This piece keeps six small bearing rollers apart between a moving slide and a fixed rail.

- Datum: centre of the roller row.
- Rollers: 2 mm diameter, 1.8 mm long, at ±6.6, ±9.3 and ±12 mm along the row, alternately leaning 45° to either side. Ground vee tracks hold them sideways.
- Gap between slide and rail: 0.4 mm.
- A fixed post, 4.9 mm in diameter, stands through the row's centre. The rollers travel 2.3 mm in all relative to it, half to each side, and must not creep further.
- Room: 32 mm along the rail, travel included; 12 mm across.
- Greased, 5 to 60 °C, with no load beyond pushing the rollers along.
- Needed: 2,400 a year.

Only a thin sheet fits a 0.4 mm gap. Hard 301 strip, 0.2 mm thick, leaves 0.1 mm on each side and stays flat with webs of just 0.5 mm between windows. Laser cutting makes the outline without a press tool.

Each window is 2.2 mm along the row, 0.2 mm more than the roller. Across the row it is 3 mm, because a 1.8 mm roller leaning at 45° cuts the sheet over 1.8 / cos 45° = 2.5 mm. The vees locate the rollers, so the windows can stay loose.

The central slot is 5.1 mm wide, with its end centres 2.3 mm apart. It lets the cage make its full travel, and its ends meet the post if the cage starts to creep. The plate is 28 x 7.5 mm. With 1.15 mm of travel to each side it covers 30.3 mm, inside the rail's length.

The model, in OpenSCAD:

```openscad
// Cage. It spaces the rollers between a slide and its rail; its slot rides on the fixed post, which stops it creeping.

$fn = 96;

jaw_stroke = 4.6; // the slide's travel; the cage rolls half as far
roller_pitch = 2.7;
row = 3; // rollers in each half of the row
row_x = 6.6; // where the first one lies
cage_length = 28;
cage_width = 7.5;
cage_t = 0.2;
cage_r = 1;
cage_bore = 5.1;
window_length = 2.2;
window_width = 3;

module slot(centers, width) {
    hull()
        for (way = [-1, 1])
            translate([way * centers / 2, 0])
                circle(d = width);
}

module cage() {
    linear_extrude(height = cage_t, center = true)
        difference() {
            offset(r = cage_r)
                square([cage_length - 2 * cage_r, cage_width - 2 * cage_r], center = true);
            slot(jaw_stroke / 2, cage_bore);
            for (way = [-1, 1], k = [0 : row - 1])
                translate([way * (row_x + k * roller_pitch), 0])
                    square([window_length, window_width], center = true);
        }
}

cage();
```
